In the foot of a welding robot, twelve cables and an earth wire lie in a loose loop round a fixed iron pedestal, and roll as the column above turns ±155°. This part keeps the loop off the pedestal. Radii are from the turning axis and heights from the floor.

- The pedestal's radius is 92 mm at its foot and shrinks upward.
- Three lugs on the base reach out to radius 95.1, up to height 51, at 50°, 170° and 290°. The last two have radial M4 threads at height 42.
- A plastic tray, from radius 98 outward and with its top at height 21, carries the lower run of the loop between −62° and 136°.
- The bundle is 29 mm thick in its clamps, and its centre runs from height 39 to 202. The fold of the loop reaches to −6° when the column stands at 0°, and moves half as far as the column. The column's underside turns at 220.
- Cable clamps come in to radius 102.
- It runs dry, at 10 to 55 °C, for 20,000 hours.
- 1,500 a year.

The cables slide and roll on this surface without grease, so it should be smooth, slippery and free of seams. Polyethylene pipe gives that as bought: it only needs sawing, a rounded rim and two stepped holes.

A pipe of 200 mm outside and 4.9 mm wall has a bore radius of 95.1 mm, which fits over the three lugs and clears the pedestal by 3 mm. Its outer radius of 100 mm stays 2 mm inside the clamps.

The tube is 187 mm long. It stands on the tray at height 21 and ends at 208, above the centre of the upper cable run and 12 mm below the turning column. The upper run spans heights of about 188 to 216, so its cables can rub on the rim. A square sawn edge would chafe them, so the rim's outer edge is rounded to 2 mm.

Two 4.5 mm holes at height 42 take M4 screws at 170° and 290°. Both lie outside the sector of the lower run, and no cable reaches the head at 170°. The lug at 50°, inside that sector, only steadies the tube.

On a plain hole the head at 290°, which is −70°, would not be clear of the cables. With the column at −155° the fold reaches −6 − 77.5 = −83.5°, and at −70° the underside of the bundle is down to a height of about 41, while the head spans 38 to 46 and would stand 2.2 mm proud. So both holes have a counterbore 9 mm wide and 2.5 mm deep, which sinks the heads 0.3 mm below the surface and leaves 2.4 mm of wall under them. The screws are M4 × 8, and reach 5.6 mm into the lugs. The counterbores are deburred, as cables pass over the one at 290°.

The model, in OpenSCAD:

```openscad
// Guide tube.

$fn = 360;

CLEARANCE = 4.5;  // M4
FOOT_THICK = 18;
TRAY_SHEET = 3;
GUIDE_D = 200;
GUIDE_WALL = 4.9;
GUIDE_TOP = 208;
GUIDE_SCREW_Z = 42;
// the rim's rounding, and width and depth of the counterbores: cables rub on both places
GUIDE_RIM = 2;
GUIDE_SINK_D = 9;
GUIDE_SINK = 2.5;
GUIDE_LUG_ANGLES = [50, 170, 290];
LOOP_PAD_TOP = FOOT_THICK + TRAY_SHEET;
eps = 0.01;

// The wall's section as (radius, height), with its outer top corner rounded.
module guide_tube_profile() {
    r = GUIDE_D / 2;
    polygon([
        [r - GUIDE_WALL, LOOP_PAD_TOP],
        [r, LOOP_PAD_TOP],
        for (a = [0:5:90])
            [r - GUIDE_RIM + GUIDE_RIM * cos(a), GUIDE_TOP - GUIDE_RIM + GUIDE_RIM * sin(a)],
        [r - GUIDE_WALL, GUIDE_TOP]
    ]);
}

// A counterbored screw hole that goes in from outside.
module guide_screw_hole(angle) {
    seat = GUIDE_D / 2 - GUIDE_SINK;
    depth = GUIDE_WALL + 1;
    rotate([0, 0, angle])
        translate([seat, 0, GUIDE_SCREW_Z])
            rotate([0, 90, 0]) {
                translate([0, 0, -depth])
                    cylinder(d = CLEARANCE, h = depth + eps, $fn = 96);
                cylinder(d = GUIDE_SINK_D, h = GUIDE_SINK + 1, $fn = 96);
            }
}

difference() {
    rotate_extrude()
        guide_tube_profile();
    for (k = [1, 2])
        guide_screw_hole(GUIDE_LUG_ANGLES[k]);
}
```
